- Hinge barrel at the root of a grapple tine, welded into the tine's plate.
- Plate: 20 mm thick. Its end is 82 mm high, with the hinge axis at mid-height and 40 mm from the tip of that end. It will be holed to suit.
- The barrel turns between two fixed lugs, 52 mm apart, with the plate midway.
- Inside sits a pressed bronze bush, 36.08 mm outside and 48 mm long. It must stay round and in line with the barrel of the neighbouring tine.
- Load: 25 kN across the axis, up to 30 kN when one tine grips alone.
- Swings 71°, slowly. Grease comes through the hinge pin.
- Wet rubble and grit.
- 600 a year.

A 20 mm plate alone is too narrow a bearing for 30 kN, and it would let the tine rock. The sleeve widens it to 50 mm, which leaves 1 mm to each lug and stands 15 mm out of either side of the plate. That gives room for a weld all round.

I turn it from thick-walled S355 tube, which welds readily to the tine. The outside is 56 mm. The plate keeps about 12 mm of steel above and below it, and the sleeve's own wall is 10 mm, stiff enough to hold the pressed bush.

Welding pulls the sleeve oval and out of line. So the 36 mm bore is finished afterwards, through both tines in one line, and the bush's 0.08 mm of press fit is then true.

All edges have 1 mm chamfers, which also lead the bush in. No grease hole is needed, since the pin brings the grease.

CAD program (build123d, mm):

```python
"""Tine sleeve."""

import math
from functools import cache
from build123d import *

JAW_BUSH_OD = 36
JAW_EYE_D = 56
JAW_EYE_L = 50
FRONT = Plane.XZ


def outline(points):
    """A face through the points, with its corners rounded or chamfered."""
    corners = []
    for before, point, after in zip([points[-1], *points], points, [*points[1:], points[0]]):
        p, r = Vector(*point[:2]), point[2] if len(point) > 2 else 0
        a, b = (Vector(*before[:2]) - p).normalized(), (Vector(*after[:2]) - p).normalized()
        half = math.acos(max(-1, min(1, a.dot(b)))) / 2
        reach = r / math.tan(half) if r > 0 else -r
        corners.append((p + a * reach, p + (a + b).normalized() * (r / math.sin(half) - r) if r > 0 else None, p + b * reach))
    edges = []
    for (start, middle, end), following in zip(corners, [*corners[1:], corners[0]]):
        if (end - start).length > 1e-6:
            edges.append(Edge.make_line(start, end) if middle is None else Edge.make_three_point_arc(start, middle, end))
        if (following[0] - end).length > 1e-6:
            edges.append(Edge.make_line(end, following[0]))
    face = Face(Wire(edges))
    return face if face.normal_at().Z > 0 else -face


def spin(points, mode=Mode.ADD):
    """Revolves a half section (radius, height) about z."""
    revolve(FRONT * outline(points), Axis.Z, mode=mode)


def block(xs, ys, zs, r=0, mode=Mode.ADD):
    box = Solid.make_box(xs[1] - xs[0], ys[1] - ys[0], zs[1] - zs[0], Plane((xs[0], ys[0], zs[0])))
    add(box.fillet(r, box.edges()) if r else box, mode=mode)


def barrel(p, q, d, r=0, mode=Mode.ADD):
    way = Vector(q) - Vector(p)
    solid = Solid.make_cylinder(d / 2, way.length, Plane(Vector(p), z_dir=way))
    add(solid.fillet(r, solid.edges().filter_by(GeomType.CIRCLE)) if r else solid, mode=mode)


def ring_section(od, bore, length, lead=1):
    return [(bore / 2, 0, -lead), (od / 2, 0, -lead), (od / 2, length, -lead), (bore / 2, length, -lead)]


def sleeve(od, bore, length, flat=0, nipple=False):
    """A turned sleeve about z, from its middle; a flat on +x takes what is welded to it, a grease nipple sits on +y."""
    with BuildPart() as part:
        spin([(r, z - length / 2, lead) for r, z, lead in ring_section(od, bore, length)])
        if flat:
            block((flat, od), (-od, od), (-length, length), mode=Mode.SUBTRACT)
        if nipple:
            barrel((0, 0, 0), (0, od, 0), 6, mode=Mode.SUBTRACT)
    return part.part


@cache
def make_tine_sleeve():
    return sleeve(JAW_EYE_D, JAW_BUSH_OD, JAW_EYE_L)


result = make_tine_sleeve()
```
